Power enters a coil winder's head by this shaft, which turns at 2,700 rpm in a dry workshop and drives a gear and a second belt. Measured in mm from the left bearing's outer face, two 10 × 22 × 6 ball bearings lie at 0 to 6 and 53 to 59 to the right, with a spring washer of 16 bore beside the first; to the left follow the gear (0 to 9), the motor belt's pulley (9 to 24) and a handwheel (24 to 39), and to the right the second belt's pulley (59 to 80.8), all bored 10 with 3 mm keyways and to be clamped up without shake. The motor's peak of 1.9 N m arrives through 18 and 20 teeth as 1.9 × 20/18 = 2.1 N m; 200 shafts are needed a year.

Two bearings and four hubs, all of 10 mm bore, have to be held along one line. The shaft is turned from 12.7 mm bright C45 bar. The middle 47 mm keeps the bar's own diameter, so its ends form the shoulders for both bearings, and it still passes the 16 mm washer.

Both ends are 10 mm journals, ground after the keyways are cut. One 32 mm keyway serves gear, pulley and handwheel together; a 16 mm one serves the pulley on the right.

The hubs and bearings stack up to 119.8 mm, and the shaft is 119.4 long. Each end thus stops 0.2 short, so that an M3 screw with a washer presses on the hub and not on the shaft.

The keyways are 1.8 deep and leave 8.2 mm. There the peak torque gives 16 × 2,100/(π × 8.2³) = 19 N/mm². The motor belt, of 5 mm pitch, bends the shaft harder. On 20 teeth, 15.9 mm from the axis, it pulls with 2,100/15.9 = 132 N, taken as 200 N with the slack side's tension, and it runs 16 mm outside the keyway's inner end: 32 × 200 × 16/(π × 8.2³) = 59 N/mm². Together they make √(59² + 3 × 19²) = 68 N/mm². Even doubled for the keyway's notch, that is low for C45, which bears some 250 N/mm² in reversed bending.

CAD program (OpenSCAD, mm):

```openscad
// Input shaft, along z, which points right. The left bearing's outer face lies at z = PLATE_L (-92.05).

$fn = 96;

eps = 0.01;

FLAT_19 = 19.05;
BRIGHT_13 = 12.7;
EDGE = 0.3;
PITCH = 0.5;  // M3
CORE_HOLE = 2.5;  // M3
POINT = 0.3;  // height of a drill's point, in diameters
BEARING_BORE = 10;  // 6900
BEARING_W = 6;
KEYWAY = 1.8;  // DIN 6885: depth in the shaft
RING_X = -15;
PLATE_R = -73;
PLATE_T = FLAT_19;
PLATE_L = PLATE_R - PLATE_T;
GEAR_FACE = 8;
GEAR_BOSS = 1;
GEAR_X = PLATE_L - GEAR_BOSS - GEAR_FACE;  // outer face of the gears
BARREL_L = 40;
BARREL_X = PLATE_R + BARREL_L;
INPUT_KEY = 3;
SHAFT_SHORT = 0.2;
BELT_PULLEY_W = 7.5;
PULLEY_FACE = 11;
PULLEY_FLANGE = 1.2;
PULLEY_BOSS = 1.6;
PULLEY_L = PULLEY_BOSS + 2 * PULLEY_FLANGE + PULLEY_FACE;
HANDWHEEL_L = 15;

BELT_PULLEY_END = RING_X + BELT_PULLEY_W / 2;
INPUT_END = GEAR_X - PULLEY_L - HANDWHEEL_L;
INPUT_KEYS = [[32, PLATE_L - 17.5], [16, RING_X - 8]];  // length, middle


// A turned piece, from [diameter, z] points.
module turned(points) {
    rotate_extrude()
        polygon([for (p = points) [p[0] / 2, p[1]]]);
}

// The core hole runs that many pitches past the tap.
module blind_tap(d, face, floor, lead = 0.2, pitches = 2) {
    depth = abs(floor - face);
    end = depth + pitches * PITCH;
    translate([0, 0, face])
        mirror([0, 0, floor < face ? 1 : 0])
            turned([
                [0, -eps],
                [d + 2 * lead, -eps],
                [d + 2 * lead, 0],
                [d, lead],
                [d, depth],
                [CORE_HOLE, depth],
                [CORE_HOLE, end],
                [0, end + POINT * CORE_HOLE]
            ]);
}

module slot(length, width) {
    hull()
        for (s = [-1, 1])
            translate([0, s * (length - width) / 2])
                circle(d = width);
}

module shaft_keyway(d, key, length, z) {
    translate([d / 2 - KEYWAY, 0, z])
        rotate([90, 0, 90])
            linear_extrude(KEYWAY + eps)
                slot(length, key);
}

// Its shoulders lie between the two bearings.
module head_shaft(bore, width, middle, ends, key, keys) {
    left = ends[0] + SHAFT_SHORT;
    far = ends[1] - SHAFT_SHORT;
    difference() {
        turned([
            [0, left],
            [bore - 2 * EDGE, left],
            [bore, left + EDGE],
            [bore, PLATE_L + width],
            [middle, PLATE_L + width],
            [middle, BARREL_X - width],
            [bore, BARREL_X - width],
            [bore, far - EDGE],
            [bore - 2 * EDGE, far],
            [0, far]
        ]);
        blind_tap(3, left, left + 8.5);
        blind_tap(3, far, far - 8.5);
        for (k = keys)
            shaft_keyway(bore, key, k[0], k[1]);
    }
}

head_shaft(BEARING_BORE, BEARING_W, BRIGHT_13, [INPUT_END, BELT_PULLEY_END], INPUT_KEY, INPUT_KEYS);
```
